Along each side of a lifting conveyor deck, the upper edge is open to view and to sleeves: rail, screw heads and wires. It needs a light-coloured cover that fitters can remove without touching the lower one.

Sizes from the deck's centre, x along it, y outward, z from the floor with the deck down:
- M5 threaded posts end at y = 340, at x = ±141, ±232 and ±323, z = 584;
- the rail's flange behind reaches y = 339, z = 598;
- two sensors at x = ±297, z = 580, 12 mm across, stick out to y = 346;
- a lift arm, 30 mm wide, comes out at x = 0; its top is at z = 568 where it passes y = 340;
- the lower cover ends at z = 536, its face at y = 342, and turns a corner at x = ±404;
- guides above start at z = 599, out to y = 323.

400 a year.

Six posts in a row ask for a flat strip, so this is 2 mm 5052, cut by laser, creased once and coated white. It hangs on all six through 5.5 mm holes.

The top edge is at z = 604, 6 mm above the rail's flange, and slopes down towards the ends. The bottom edge stops at 537, a millimetre over the lower cover, so either comes off alone. Below z = 550 the sheet leans in by 2.5 mm, about 11 degrees. That shallow crease stiffens a strip some 800 mm long, and one stroke of the press brake makes it.

The sensors stick out beyond the sheet, so it is notched round them: 36 mm wide, open at the top, down to z = 569. An open notch lets the trim go on with the sensors already wired. In the middle a slot 36 mm wide, open at the bottom, rises to z = 572. It clears the arm by 3 mm on each side and about 4 above.

The model, in CadQuery:

```python
"""Deck trim."""

import math
import cadquery as cq

BOTH = (1, -1)
CLEAR = {3: 3.4, 4: 4.5, 5: 5.5, 6: 6.6, 8: 9, 10: 11}  # ISO 273, medium
COVER_T = 2
LIFT_ARM_W = 30
STEM_TOP, STEM_FILLET = 564, 8  # the lift arm's top from y = 347 outward, and the radius in which it rises towards the deck
DECK_RAIL_Y = 322
DECK_RAIL_T = 3
DECK_RAIL_OUT = DECK_RAIL_Y + DECK_RAIL_T
STANDOFF_L = 15
DECK_Y = DECK_RAIL_OUT + STANDOFF_L + COVER_T
DECK_X = 446
DECK_CHAMFER = 42
DECK_SEAM_Z = 536
DECK_SCREW_X, DECK_SCREW_Z = (141, 232, 323), (515, 584)
TRIM_TOP, TRIM_CREASE, TRIM_NOTCH = 604, 550, (279, 315, 569)


def mirrored(half):
    """An outline that is symmetric in its first coordinate, from one half."""
    return half + [(-u, v) for u, v in half[::-1]]


(near, far, low), x = TRIM_NOTCH, DECK_X - DECK_CHAMFER

# The hem leans back from the crease; the bend has an inner radius of COVER_T
hem_back, hem_drop = 2.5, TRIM_CREASE - (DECK_SEAM_Z + 1)
hem_l = math.hypot(hem_back, hem_drop)
angle = math.atan2(hem_back, hem_drop)
setback = 2 * COVER_T * math.tan(angle / 2)
bend_x = x - 6 - setback * 19 / (TRIM_TOP - 10 - TRIM_CREASE)
bend_z = TRIM_CREASE + setback


def on_bend(r, a):
    """The point (y, z) of the bend at radius r, turned by a from the face."""
    return DECK_Y - 2 * COVER_T + r * math.cos(a), bend_z - r * math.sin(a)


face = mirrored([(bend_x, bend_z), (x - 25, TRIM_TOP - 10), (far, TRIM_TOP - 3), (far, low), (near, low), (near, TRIM_TOP)])
hem = mirrored([(x - 6 + 6 * setback / hem_l, -setback), (x, -hem_l)])

trim = cq.Workplane("XZ", origin=(0, DECK_Y, 0)).polyline(face).close().extrude(COVER_T)
bend = (
    cq.Workplane("YZ")
    .moveTo(*on_bend(2 * COVER_T, 0))
    .threePointArc(on_bend(2 * COVER_T, angle / 2), on_bend(2 * COVER_T, angle))
    .lineTo(*on_bend(COVER_T, angle))
    .threePointArc(on_bend(COVER_T, angle / 2), on_bend(COVER_T, 0))
    .close()
    .extrude(bend_x, both=True)
)
hem_plane = cq.Plane(origin=(0, DECK_Y, TRIM_CREASE), xDir=(1, 0, 0), normal=(0, -hem_drop, hem_back))
trim = trim.union(bend).union(cq.Workplane(hem_plane).polyline(hem).close().extrude(COVER_T))

screws = (
    cq.Workplane("XZ", origin=(0, DECK_Y, 0))
    .pushPoints([(s * u, DECK_SCREW_Z[1]) for s in BOTH for u in DECK_SCREW_X])
    .circle(CLEAR[5] / 2)
    .extrude(3, both=True)
)
window = (  # for the lift arm
    cq.Workplane("XY", origin=(0, DECK_Y, STEM_TOP - 30))
    .box(LIFT_ARM_W + 6, 16, 60 + 2 * STEM_FILLET)
    .edges("|Y")
    .fillet(1)
)

result = trim.cut(screws).cut(window)
```
